On each side of a drone's camera yoke, two screw heads lie exposed, on one side with a lead, and should be hidden and protected. The cheek is flat, with a round end of 5.5 mm radius about the pitch axis. The heads are 2.8 mm across and 0.8 mm high, 3.1 mm above and below that axis. A 1.2 mm lead comes out of a hole on the axis and runs aft along the cheek, reaching 1.3 mm off its face. The yoke swings close past fixed structure, so nothing may stand more than 2.6 mm off the cheek. There is no load beyond a fingertip, and 60,000 a year are needed, the same for both sides.

Nothing here carries load, so the part is a light cover: a shallow cup in PC-ABS, moulded open and shut, and bonded on by its rim so that it needs no screws of its own.

It is 11 mm across, flush with the cheek's round end. The screw heads reach 4.5 mm from the axis, which sets the hollow at 9.1 to 9.2 mm and leaves a rim 0.9 mm wide for the adhesive. The hollow is 1.45 mm deep to clear the lead, and with a top of 0.95 mm the cap stands 2.4 mm high, inside the 2.6 mm allowed. A 0.55 mm bevel takes off the outer corner, which would pass nearest to the structure.

A notch in the rim, 1.6 mm wide and 1.35 mm high, lets the lead out aft. As the cup is symmetrical about that notch, the same piece fits both cheeks.

CAD program (FreeCAD, mm):

```python
"""Yoke cap. Hides the screws and the lead on the yoke's side; its notch points to +y."""

import FreeCAD as App
import Part
from FreeCAD import Vector


def brick(x0, x1, y0, y1, z0, z1):
    return Part.makeBox(x1 - x0, y1 - y0, z1 - z0, Vector(x0, y0, z0))


def turned(profile):
    """A body of revolution about an upright axis, from (r, z) corners."""
    points = [Vector(r, 0, z) for r, z in profile]
    face = Part.Face(Part.makePolygon(points + points[:1]))
    return face.revolve(Vector(0, 0, 0), Vector(0, 0, 1), 360)


def cap_notch():
    return brick(-0.8, 0.8, 3.5, 6, -1, 1.35)


cap = turned([(0, 1.45), (4.55, 1.45), (4.6, 0), (5.5, 0), (5.45, 1.85), (4.9, 2.4), (0, 2.4)])
cap = cap.cut(cap_notch())

result = cap
Part.show(result)
```
